This is the aircraft's half of a quick-change payload mount: it hangs under a 4.76 mm plate and holds a spigot pushed up from below. Payloads weigh up to 15 kg, and one person fits them outdoors without tools. We need 100 a year.

Origin on the spigot's axis at the plate's underside, Z up. The spigot is 36 mm across and stops against the plate. Its top 7 mm is a cone, and it has a 35 mm waist from z = -10 to -20. In the waist, facing -Y at z = -15, is a 5.2 mm hole. A 4 mm key pin sticks out 3 mm toward +X at z = -26 and must fix the heading.

Two bought parts go in. One is a sprung plunger with an M10 x 1 thread 17 mm long and a 5 mm pin that travels 5 mm; it enters that hole. The other is a cam lever on an M6 x 40 stud, which pulls 4 kN.

Someone holding 15 kg up under the aircraft needs it caught before they reach for a lever. So the plunger clicks into the spigot first, and the cam lever then tightens a split bore.

I mill the block from 6061-T6, 30 mm high. The bore is 36.1 mm, with a 2 mm cone at its mouth to lead the spigot in. A 3.4 mm slit on the -X side lets it close, and the lever's stud crosses the slit at x = -24.5 into about 13 mm of thread. Counting only 4 kN on each half and a friction of 0.15, the grip is 1.2 kN against a weight of 150 N.

The plunger's thread sets the boss on the -Y side. It runs out to 35.5 mm, so the body ends 0.5 mm short of the spigot and the pin enters the waist by 4 mm.

A keyway 4.1 mm wide and 7 deep, open below, takes the key pin. Three M4 threads in the top hold the block to the plate.

The model, in CadQuery:

```python
"""Payload clamp. The catch clicks into the spigot when its pin is home in the keyway; the cam lever then closes the slit."""

import cadquery as cq

PITCH = {3: 0.5, 4: 0.7, 5: 0.8, 6: 1.0, 10: 1.0}  # M10 is the plunger's fine thread
CLEAR = {3: 3.4, 4: 4.5, 5: 5.5, 6: 6.6}
BAY = 60  # length of the cuts for slit and keyway, which run out through the sides
DOWEL = 4
PLUNGER_D = 10
PLUNGER_THREAD = 17
SPIGOT_D = 36
CLAMP_H, CLAMP_R, CLAMP_SIDE, CLAMP_SLIT, CLAMP_PLAY, CLAMP_MOUTH, CLAMP_TAP = 30, 3, 25, 3.4, 0.1, 2, 10
CLAMP_EARS, CLAMP_BACK = -33, -(SPIGOT_D / 2 + 0.5 + PLUNGER_THREAD)
CLAMP_OUTLINE = [(CLAMP_EARS, CLAMP_SIDE), (CLAMP_EARS, -14), (-9, CLAMP_BACK), (9, CLAMP_BACK), (CLAMP_SIDE, -20), (CLAMP_SIDE, CLAMP_SIDE)]
CLAMP_SCREWS = [(-17, -19), (17, -19), (19, 19)]
KEYWAY = DOWEL + 0.1
KEYWAY_DEEP = 7
LEVER_X = -24.5


def tapped(d, depth):
    """A blind thread down from the origin; the tap drill goes three pitches further."""
    drill = d - PITCH[d]
    end = depth + 3 * PITCH[d]
    return (
        cq.Workplane("XZ")
        .polyline([(0, 0), (d / 2, 0), (d / 2, -depth), (drill / 2, -depth), (drill / 2, -end), (0, -end - 0.3 * drill)])
        .close()
        .revolve(360, (0, 0), (0, 1))
    )


r, middle = (SPIGOT_D + CLAMP_PLAY) / 2, -CLAMP_H / 2
clamp = (
    cq.Workplane("XY")
    .polyline(CLAMP_OUTLINE)
    .close()
    .extrude(-CLAMP_H)
    .edges("|Z")
    .fillet(CLAMP_R)
    .cut(cq.Workplane("XY").circle(r).extrude(-CLAMP_H))
    .faces("<Z")
    .edges(cq.selectors.RadiusNthSelector(-1))
    .chamfer(CLAMP_MOUTH)
)

slit = cq.Workplane("XY", origin=(-BAY, 0, -CLAMP_H)).box(BAY, CLAMP_SLIT, CLAMP_H, centered=(False, True, False))
keyway = cq.Workplane("XY", origin=(0, 0, -CLAMP_H)).box(BAY, KEYWAY, KEYWAY_DEEP, centered=(False, True, False))
clamp = clamp.cut(slit).cut(keyway)

for x, y in CLAMP_SCREWS:
    clamp = clamp.cut(tapped(4, CLAMP_TAP).translate((x, y, 0)))

lever = cq.Workplane("XZ", origin=(LEVER_X, CLAMP_SIDE, middle))
plunger = cq.Workplane("XZ", origin=(0, 0, middle)).circle(PLUNGER_D / 2).extrude(-CLAMP_BACK)
clamp = (
    clamp.cut(lever.circle(CLEAR[6] / 2).extrude(CLAMP_SIDE))
    .cut(cq.Workplane("XZ", origin=(LEVER_X, CLAMP_SIDE, middle)).circle(6 / 2).extrude(CLAMP_SIDE - CLAMP_BACK))
    .cut(plunger)
)

result = clamp
```
